- Gives a belt-tensioning screw something to push on.
- The roller's bearing sits on an aluminium plate, 8 mm thick, that slides flat along a rail. The plate's tail is 30 mm wide, and its two end corners are rounded to 4 mm.
- Datum: the rail's face. An M6 screw runs parallel to the rail, 12 mm off that face and on the tail's middle line, so its tip misses the plate by a little.
- Push: up to 1,200 N.
- Half of them work under water.
- 120 a year.

The screw's axis lies 4 mm outside the sliding plate, so the plate's end needs a small wall across it. A flat piece of 8 mm 6061, laser-cut and welded across the tail, does this without bending or machining the plate.

Standing 22 mm off the rail, it reaches 10 mm past the screw's axis, enough for the whole 6 mm tip. It is also 22 mm wide, which matches the flat between the tail's rounded corners.

At the plate's edge, 1,200 N × 4 mm makes 4.8 N·m. The 22 × 8 section takes it at about 20 MPa.

It has no hole, since the screw only pushes. The two outer corners are rounded to 4 mm.

The part in build123d (millimetres):

```python
"""Jack pad. Welded across the tail of a take-up plate, for the jack screw's tip."""

from build123d import *

PLATE = 8
JACK_LUG_W = 22
JACK_PAD_H = 22


def plate(outline, *cutouts, thickness=PLATE):
    with BuildPart() as piece:
        with BuildSketch():
            add(outline)
            for cutout in cutouts:
                add(cutout, mode=Mode.SUBTRACT)
        extrude(amount=thickness)
    return piece.part


def jack_outline(height):
    with BuildSketch() as outline:
        Rectangle(JACK_LUG_W, height, align=(Align.MIN, Align.CENTER))
        fillet(outline.vertices().group_by(Axis.X)[-1], 4)
    return outline.sketch


result = plate(jack_outline(JACK_PAD_H))
```
